We need a carrier for a bevel pinion, closing the mouth of a gearbox body. Datum: the body's joint face and the pinion axis.

- Body: mouth 92 mm wide, from 78 below the pinion axis to 114 above; seat 130 mm, 9 mm deep, bored across it; M10 threads at (±60, 111), (±77, -19), (±61, -71) mm. Its face is 182 mm wide, from 93 below to 127 above.
- Two opposed taper bearings, cups 62 x 17 mm, backs facing each other: one 37.2 mm inside the joint, one 2.3 mm outside, each on a 1 mm shim.
- Motor adapter on the outer face: M10 screws at (±77.5, 70), (±77.5, 10), (0, -77); 10 mm dowels at (±69, 40).
- The bevel wheel sweeps to 61 mm inside the joint; another wheel starts 29.6 mm outside, and the pinion that drives it, 40 mm above the axis, starts 27 mm outside.

Tooth load is 3.5 kN, axial load up to 3.8 kN, reversing. Oil must reach the bearings and the adapter. Yearly need: 1,500.

One bearing sits deep in the body and the other almost at the joint, so the part is a plate with a snout. I sand cast it in iron and turn joint face, spigot and bearing seats in one clamping, which keeps the pinion square to the joint.

The plate is 25 mm thick and stays clear of the wheel outside, and 2 mm clear of its pinion. The snout is 80 mm in diameter and 55 mm long, 6 mm short of the bevel wheel. It leaves 9 mm of wall round the inner cup and 7.5 mm at that cup's circlip groove.

The 62 mm bore runs straight through. Circlips, not shoulders, back the shims, so both seats are cut in one pass. The spigot is 8 mm long and can't bottom in its 9 mm seat.

The six screws to the body sit in pockets 10.5 mm deep, below the adapter's joint. Three 14 mm holes pass oil through the plate, and a 10 mm hole in the top of the snout feeds the space between the bearings.

The model, in CadQuery:

```python
"""Intermediate housing. x counts from the joint face into the body, z upward from a level 23 mm above the pinion axis."""

from math import radians, sqrt, tan
import cadquery as cq

DRAFT = 1  # the least on the walls of the patterns
STOCK = 3  # on machined faces
BREAK = 0.5  # edge break round the machined faces and at the mouths of the holes
CLEAR_R = 145  # beyond the corners of the turned castings
NOSE_X = -234
REGISTER_SEAT_D, REGISTER_SEAT_L = 130, 9  # bored across the mouth; it centres the bevel pinion's carrier
PLATE_X, PLATE_T = NOSE_X, 25
PLATE = [(67, -114, 102), (89, -80, 67)]
SNOUT_D, SNOUT_L = 80, 55  # carries the bevel pinion
PLATE_SPIGOT_D, PLATE_SPIGOT_L = REGISTER_SEAT_D - 0.01, REGISTER_SEAT_L - 1
OIL_WAYS, OIL_WAY_D, OIL_FEED_D = [(-30, -62), (30, -62), (0, 62)], 14, 10
INPUT_Z = 17
EAR_Y = 77.5
EAR_Z = 30
LOW_EAR_Z = -100
SCREW_D = 10
SCREW_PITCH = 1.5
CLEAR_D = 11
SINK_D = 17.5
SINK_DEPTH = 10.5
PLATE_SCREWS = [(s * y, z) for y, z in [(60, 88), (77, -42), (61, -94)] for s in (-1, 1)]  # sunk heads
EAR_SCREWS = [(s * EAR_Y, INPUT_Z + t * EAR_Z) for s in (-1, 1) for t in (-1, 1)]
ADAPTER_SCREWS, PLATE_THREAD_L = [*EAR_SCREWS, (0, LOW_EAR_Z)], 17.5
DOWELS = [(-69, INPUT_Z), (69, INPUT_Z)]
DOWEL_D = 10
FIRST_CENTRES, FINAL_CENTRES = 40, 110
COUNTER_Z = INPUT_Z - FIRST_CENTRES
COUNTER_X = -sqrt(FINAL_CENTRES**2 - COUNTER_Z**2)
PINION_BEARING_OUTSIDE, PINION_BEARING_WIDTH = 62, 21.25
SHIM_T = 1  # DIN 988; each is chosen to the measured play and all are drawn alike
PINION_CLIP_GROOVE, PINION_CLIP_THICK, PINION_CLIP_SLOT = 65, 2, 2.15
EDGE = 1


def groove_span(face, way=1):
    """The ends of a groove whose circlip lies on a shim's face and bears on the wall beyond it, so that no play is left."""
    wall = face + way * PINION_CLIP_THICK
    return sorted((wall - way * PINION_CLIP_SLOT, wall))


HEAD_Z = 68
REAR_CONE_Z = 150
FRONT_CUP_Z, REAR_CUP_Z = HEAD_Z + PINION_BEARING_WIDTH, REAR_CONE_Z - PINION_BEARING_WIDTH
APEX_X = COUNTER_X - PLATE_X  # seen from the intermediate housing
PINION_GROOVES = [groove_span(APEX_X - FRONT_CUP_Z - SHIM_T, -1), groove_span(APEX_X - REAR_CUP_Z + SHIM_T)]
OIL_FEED_X = APEX_X - (FRONT_CUP_Z + REAR_CUP_Z) / 2
PINION_AXIS = (0, 0, COUNTER_Z)


def tapped(depth, d=SCREW_D, pitch=SCREW_PITCH):
    """A blind tapped hole that runs down from z = 0."""
    core, drilled = (d - pitch) / 2, depth + 3 * pitch
    outline = [(0, 0), (d / 2 + BREAK, 0), (d / 2, -BREAK), (d / 2, -depth), (core, -depth), (core, -drilled), (0, -drilled - core * tan(radians(20)))]
    return cq.Workplane("XZ").polyline(outline).close().revolve(360, (0, 0, 0), (0, 1, 0)).val()


def octagon(rows):
    """An outline across the pinion axis, in y and z."""
    (y0, low0, high0), (y1, low1, high1) = rows
    half = [(y0, low0), (y1, low1), (y1, high1), (y0, high0)]
    return [*half, *[(-y, z) for y, z in half[::-1]]]


def pinion_bore():
    """The bearing seats with both chamfers and the circlip grooves."""
    seat, groove = PINION_BEARING_OUTSIDE / 2, PINION_CLIP_GROOVE / 2
    outline = [(-PLATE_T, 0), (-PLATE_T, seat + EDGE), (-PLATE_T + EDGE, seat)]
    for x0, x1 in sorted(PINION_GROOVES):
        outline += [(x0, seat), (x0, groove), (x1, groove), (x1, seat)]
    outline += [(SNOUT_L - EDGE, seat), (SNOUT_L, seat + EDGE), (SNOUT_L, 0)]
    return cq.Workplane("XY", origin=PINION_AXIS).polyline(outline).close().revolve(360, (0, 0, 0), (1, 0, 0))


# The plate as cast, then faced on both sides
plate = (
    cq.Workplane("YZ", origin=(-PLATE_T - STOCK, 0, 0))
    .polyline(octagon(PLATE))
    .close()
    .extrude(PLATE_T + 2 * STOCK, taper=DRAFT)
    .intersect(cq.Workplane("YZ").rect(2 * CLEAR_R, 2 * CLEAR_R).extrude(-PLATE_T))
    .faces("<X or >X")
    .edges()
    .chamfer(BREAK)
)

# Spigot
plate = (
    plate.union(cq.Workplane("YZ", origin=PINION_AXIS).circle(PLATE_SPIGOT_D / 2).extrude(PLATE_SPIGOT_L))
    .faces(">X")
    .edges()
    .chamfer(EDGE)
)

# Snout
plate = (
    plate.union(cq.Workplane("YZ", origin=PINION_AXIS).circle(SNOUT_D / 2).extrude(SNOUT_L))
    .edges("%CIRCLE")
    .edges(cq.selectors.RadiusNthSelector(0))
    .edges("<X")
    .fillet(2)
    .faces(">X")
    .edges()
    .chamfer(EDGE)
)

# Root of the spigot
plate = plate.edges("%CIRCLE").edges("<X").fillet(0.5)

# Bearing seats and oil feed
plate = plate.cut(pinion_bore()).cut(
    cq.Workplane("XY", origin=(OIL_FEED_X, 0, COUNTER_Z)).circle(OIL_FEED_D / 2).extrude(SNOUT_D)
)

# Dowel holes and oil ways, right through plate and spigot
plate = (
    plate.copyWorkplane(cq.Workplane("YZ", origin=(PLATE_SPIGOT_L, 0, 0)))
    .pushPoints(DOWELS)
    .hole(DOWEL_D)
    .pushPoints(OIL_WAYS)
    .hole(OIL_WAY_D)
)

# Screw holes from the back; each pattern is symmetrical in y
back = cq.Plane(origin=(-PLATE_T, 0, 0), xDir=(0, -1, 0), normal=(-1, 0, 0))
thread = tapped(PLATE_THREAD_L)
plate = (
    plate.copyWorkplane(cq.Workplane(back))
    .pushPoints(ADAPTER_SCREWS)
    .cutEach(lambda loc: thread.moved(loc), useLocalCoords=True)
    .pushPoints(PLATE_SCREWS)
    .cskHole(SINK_D, SINK_D + 2 * BREAK, 90, SINK_DEPTH)
    .pushPoints(PLATE_SCREWS)
    .hole(CLEAR_D)
)

result = plate
```
